- Closes the rear of a floor robot's suction slot, so that air comes in from the front and sides, and gathers fine dust that would slip under.
- Datum: floor, at the slot's centre line; in mm.
- Slot: 75 wide across the direction of travel.
- Behind it is a lip with an upright rear face, from 3 to 7.2 above the floor. The face is flat over 67 and curves forward beyond that. The robot's flat underside begins at 7.2.
- The part touches the floor and trails at 0.17 m/s. Now and then it is dragged backward for a moment.
- The robot can spare about 0.5 N of push for it.
- Hard indoor floors with joints and grit; must not scratch.
- 100,000 a year, one per robot.

A flexible strip is wanted that reaches the floor but gives way over joints. It is 75 mm long, to cover the whole slot, 7 mm high and 0.5 mm thick, in EPDM rubber, which is soft on floors and wears well.

The upper 4 mm are glued to the flat 67 mm of the lip's rear face and end just below the robot's underside. The lower 3 mm hang free and just touch the floor. Behind the lip, the strip can trail without folding into the slot.

With a modulus of about 5 MPa, bending the free edge by 1 mm takes 3 × 5 × 0.78/3³ = 0.4 N, within the push available. At 1 mm thickness it would be eight times as much.

The corners have a 1 mm radius. The strip is flat, so it is die cut from sheet; a mould would add nothing.

The model, in CadQuery:

```python
"""Scraper, drawn lying flat: x = 0 is the slot's centre line, y is the height above the floor, and z = 0 is the face that is glued to the lip."""

import cadquery as cq

SLOT_L = 75
SCRAPER_H = 7
SCRAPER_T = 0.5

result = (
    cq.Workplane("XY")
    .center(0, SCRAPER_H / 2)
    .rect(SLOT_L, SCRAPER_H)
    .extrude(SCRAPER_T)
    .edges("|Z")
    .fillet(1)
)
```
